- Inner half of a drone arm's hinge; the outer arm drops 90° for transport.
- Datum: arm axis, x outwards, z up, at the plane where the halves meet.
- Arm tube, 34.925 mm, comes in from x -45 and ends at x -5. Two M4 screws hold it at x -30, level, from both sides.
- Leads in a 13 mm sheath pass 6.5 mm below the axis.
- Hinge pin: 6 mm, level, at x 0, z -29. It carries a 12 mm tongue and, on one side, a 0.5 mm friction washer. From the other side a 9 mm sleeve on the pin presses the tongue.
- Latch hook, 4.76 mm thick, on a 4 mm pin at x -12, z 28. Its 7 mm spring stands at x -28, foot at z 21.
- 120 N upwards at x 335.
- Wet, muddy. 1,200 a year.

At 1,200 a year an extruded 6061 section pays: it brings the sleeve, screw ribs, latch lugs and fork slot along the whole length. I saw it and mill the side view and bores.

The pin lies below the axis, so thrust presses the end faces together. The 40 N m act between the pin and the lugs' upper edge, about 59 mm apart, which puts 0.7 kN on the pin. Two 6 mm cheeks share that. The slot is 13 mm, for tongue and washer with 0.5 mm free opposite; that cheek is bored 9 mm for the sleeve.

The tube bonds into a 35.1 mm bore, 40 mm deep, against a lip with a 28 mm hole for the leads. The sleeve wall is only 3 mm, so ribs 46 mm across give the M4 threads 5.4 mm. Short side screws leave the lead way open. The lugs stand 5.2 mm apart for the hook, and a pocket 1.5 mm deep keeps the spring in place.

The model, in CadQuery:

```python
"""Fold fork."""

import cadquery as cq

ARM_BORE = 35.1
LEAD_IN = 0.4
SLEEVE_D, SLEEVE_FLATS, SLEEVE_L, SLEEVE_LIP, SLEEVE_HOLE, HOLE_CHAMFER = 41, 46, 45, 5, 28, 1
SLEEVE_SCREW_X, FLAT_W, FLAT_FLANK = 30, 9, 8  # short screws from both sides leave the cable way free
PIN_Z, PIN_D, KNUCKLE, TOE_L = -29, 6, 7, 9
FORK_W = 25
FORK_GAP = 13
WEB_L = 22
THRUST_D = 9
KEEL_Z, PAD_Z, LUG_Z, LUG_W, LUG_GAP, ROOT_FILLET = -21, 22.5, 33.5, 16, 5.2, 4.2
LATCH_X = -12
LATCH_Z = 28
LATCH_PIN_D = 4
SPRING_X = -28
SPRING_D = 7
SPRING_SEAT = 1.5

STOP_Z = PIN_Z - TOE_L
FORK_KEEL = [(-SLEEVE_L, KEEL_Z), (-WEB_L, KEEL_Z, ROOT_FILLET), (-5, STOP_Z, 7), (KNUCKLE, STOP_Z, 6.5), (KNUCKLE, PIN_Z + KNUCKLE, 4), (0, PIN_Z + KNUCKLE)]
FORK_LUGS = [(0, LUG_Z, 3), (LATCH_X - 5, LUG_Z, 4), (LATCH_X - 8, PAD_Z, ROOT_FILLET), (-SLEEVE_L, PAD_Z)]


def outline(points):
    """A prism across the fork through corners (x, z), or (x, z, radius) where one is rounded."""
    prism = (
        cq.Workplane("XZ", origin=(0, SLEEVE_D, 0))
        .polyline([p[:2] for p in points])
        .close()
        .extrude(2 * SLEEVE_D)
    )
    for x, z, radius in (p for p in points if len(p) > 2):
        prism = prism.edges(cq.selectors.NearestToPointSelector((x, 0, z))).fillet(radius)
    return prism


def screw_flats():
    """The section of the ribs along a sleeve, thick enough for an M4 thread."""
    y, z = SLEEVE_FLATS / 2, FLAT_W / 2
    half = [(y - FLAT_FLANK, -z - FLAT_FLANK), (y, -z), (y, z), (y - FLAT_FLANK, z + FLAT_FLANK)]
    return half + [(-u, -v) for u, v in half]


def fold_section():
    """The extruded section of a fold half: a sleeve with two lugs on top and a keel, which a gap makes a fork."""
    plane = cq.Workplane("YZ", origin=(-SLEEVE_L, 0, 0))
    length = 2 * SLEEVE_L
    lugs = [(-LUG_W / 2, 0), (LUG_W / 2, 0), (LUG_W / 2, LUG_Z), (LUG_GAP / 2, LUG_Z), (LUG_GAP / 2, PAD_Z), (-LUG_GAP / 2, PAD_Z), (-LUG_GAP / 2, LUG_Z), (-LUG_W / 2, LUG_Z)]
    return (
        plane.circle(SLEEVE_D / 2).extrude(length)
        .union(plane.polyline(screw_flats()).close().extrude(length, combine=False))
        .union(plane.polyline(lugs).close().extrude(length, combine=False))
        .union(plane.pushPoints([(0, STOP_Z / 2)]).rect(FORK_W, -STOP_Z).extrude(length, combine=False))
        .cut(plane.pushPoints([(0, -SLEEVE_D)]).rect(FORK_GAP, SLEEVE_D).extrude(length, combine=False))
    )


# arm bore with its lead-in, lip and chamfered cable hole
sleeve_bore = (
    cq.Workplane("XY")
    .polyline([
        (-SLEEVE_L, 0),
        (-SLEEVE_L, ARM_BORE / 2 + LEAD_IN),
        (-SLEEVE_L + LEAD_IN, ARM_BORE / 2),
        (-SLEEVE_LIP, ARM_BORE / 2),
        (-SLEEVE_LIP, SLEEVE_HOLE / 2),
        (-HOLE_CHAMFER, SLEEVE_HOLE / 2),
        (0, SLEEVE_HOLE / 2 + HOLE_CHAMFER),
        (0, 0),
    ])
    .close()
    .revolve(360, (0, 0, 0), (1, 0, 0))
)

fork = fold_section().intersect(outline(FORK_KEEL + FORK_LUGS)).cut(sleeve_bore)

for x, z, d in ((0, PIN_Z, PIN_D), (LATCH_X, LATCH_Z, LATCH_PIN_D), (-SLEEVE_SCREW_X, 0, 4)):  # M4
    fork = fork.cut(cq.Workplane("XZ", origin=(x, SLEEVE_D, z)).circle(d / 2).extrude(2 * SLEEVE_D))

spring_seat = cq.Workplane("XY", origin=(SPRING_X, 0, PAD_Z)).circle((SPRING_D + 0.5) / 2).extrude(-SPRING_SEAT)
thrust_bore = cq.Workplane("XZ", origin=(0, 0, PIN_Z)).circle(THRUST_D / 2).extrude(-FORK_W)

result = fork.cut(spring_seat).cut(thrust_bore)
```
